The right side of a driverless carrier needs a removable door, its outer face 350 mm from the middle line, that gives access to drive and battery; x runs along the vehicle from its middle and z up from the floor. It hangs by two hooks at x = ±300 on a sill whose top is at z = 51, and meets end covers at x = ±489.5 and an upper panel along a seam at z = 215 up to x = -204, which rises in an S of 170 mm radius to z = 292 at x = 34. It carries a latch of 48 x 38 mm at (124, 262) that catches behind that panel, a touch screen of 112 x 70 at (95, 196) and a switch pocket of 120 x 70, with 6 mm corners, at (-270, 155). Floor clearance is at least 15 mm, and 200 are needed a year.

Sheet steel takes the welded hooks and studs and stays flat enough at 1.5 mm, so the door is DC01, cut by laser.

It runs from x = -488 to 488 and down to z = 25. Only the two ends are folded, 14 mm inward. They stiffen the upright edges and show no raw sheet toward the end covers. The top edge follows the seam 0.75 mm below it, half of a 1.5 mm gap. A bend could not follow the S, so this edge stays flat and its corners are broken before powder coating.

The three openings are 1 mm larger than what sits in them. The screen's and the latch's lie one above the other with 11 mm of sheet between, and nearly 10 mm remains above the latch. The pocket sits under the low part of the seam.

CAD program (FreeCAD, mm):

```python
"""Right door. X and Z are the vehicle's, but the outer face lies at Y = 0 and looks toward +Y. It is drawn as a left door and mirrored at the end."""

import math

import FreeCAD as App
import Part
from FreeCAD import Vector

HALF_LENGTH = 675
GROUND_CLEARANCE = 25
BODY_TOP = 320
SIDE_END = 488  # the flat sides end here
SKIN = 1.5  # doors, panels, skirt and top covers
GAP = 1.5  # between covers
SEAM_LOW, SEAM_HIGH, SEAM_RISE, SEAM_R = 215, 292, (-165, -5), 170
DOOR_FLANGE = 14
LATCH_AT = (124, 262)
LATCH_SIZE = (48, 38)
POCKET_AT = (-270, 155)
POCKET_SIZE = (120, 70)
SCREEN_AT = (95, 196)
SCREEN_SIZE = (112, 70)


def rounded(points, radii):
    """The face inside a polygon, each corner rounded to its own radius (0 leaves it sharp)."""
    starts, ends, arcs = [], [], []
    for i, (corner, radius) in enumerate(zip(points, radii)):
        if not radius:
            starts.append(corner)
            ends.append(corner)
            arcs.append(None)
            continue
        back = (points[i - 1] - corner).normalize()
        ahead = (points[(i + 1) % len(points)] - corner).normalize()
        half = back.getAngle(ahead) / 2
        start = corner + back * (radius / math.tan(half))
        end = corner + ahead * (radius / math.tan(half))
        middle = corner + (back + ahead).normalize() * (radius / math.sin(half) - radius)
        starts.append(start)
        ends.append(end)
        arcs.append(Part.Arc(start, middle, end).toShape())
    edges = []
    for i, arc in enumerate(arcs):
        if arc:
            edges.append(arc)
        edges.append(Part.LineSegment(ends[i], starts[(i + 1) % len(points)]).toShape())
    return Part.Face(Part.Wire(edges))


def folded(z, line, t):
    """The section of sheet that lies to the left of a line of bends, each of inside radius t."""
    line = [Vector(x, y, z) for x, y in line]
    lefts = [Vector(0, 0, 1).cross(b - a).normalize() for a, b in zip(line, line[1:])]
    shifts = [lefts[0], *((a + b) * (1 / (1 + a.dot(b))) for a, b in zip(lefts, lefts[1:])), lefts[-1]]
    other = [point + shift * t for point, shift in zip(line, shifts)]
    left_turns = [a.cross(b).z > 0 for a, b in zip(lefts, lefts[1:])]
    near = [0, *(2 * t if left else t for left in left_turns), 0]
    far = [0, *(t if left else 2 * t for left in left_turns), 0]
    return rounded(line + other[::-1], near + far[::-1])


def other_hand(part):
    return part.mirror(Vector(0, 0, 0), Vector(0, 1, 0))


def seam(shift):
    """All that lies below the seam, moved up by shift."""
    slope = math.atan2(SEAM_HIGH - SEAM_LOW, SEAM_RISE[1] - SEAM_RISE[0])
    low, high = SEAM_LOW + shift, SEAM_HIGH + shift
    rise = [x - shift * math.tan(slope / 2) for x in SEAM_RISE]
    end = HALF_LENGTH + shift
    points = [(-end, -shift), (end, -shift), (end, high), (rise[1], high), (rise[0], low), (-end, low)]
    return rounded([Vector(x, 0, z) for x, z in points], [0, 0, 0, SEAM_R + shift, SEAM_R - shift, 0])


def cut_outs(sheet, spots, size, radius=3):
    length, height = (side + 1 for side in size)
    for x, z in spots:
        corners = [
            Vector(x - length / 2, 0, z - height / 2),
            Vector(x + length / 2, 0, z - height / 2),
            Vector(x + length / 2, 0, z + height / 2),
            Vector(x - length / 2, 0, z + height / 2),
        ]
        sheet = sheet.cut(rounded(corners, [radius] * 4).extrude(Vector(0, SKIN, 0)))
    return sheet


def door():
    section = folded(GROUND_CLEARANCE, [(-SIDE_END, DOOR_FLANGE), (-SIDE_END, 0), (SIDE_END, 0), (SIDE_END, DOOR_FLANGE)], SKIN)
    sheet = section.extrude(Vector(0, 0, BODY_TOP))
    sheet = sheet.common(seam(-GAP / 2).extrude(Vector(0, 2 * DOOR_FLANGE, 0)))
    return cut_outs(sheet, [LATCH_AT], LATCH_SIZE)


sheet = door()
sheet = cut_outs(sheet, [POCKET_AT], POCKET_SIZE, 6.5)
sheet = cut_outs(sheet, [SCREEN_AT], SCREEN_SIZE)

result = other_hand(sheet)
Part.show(result)
```
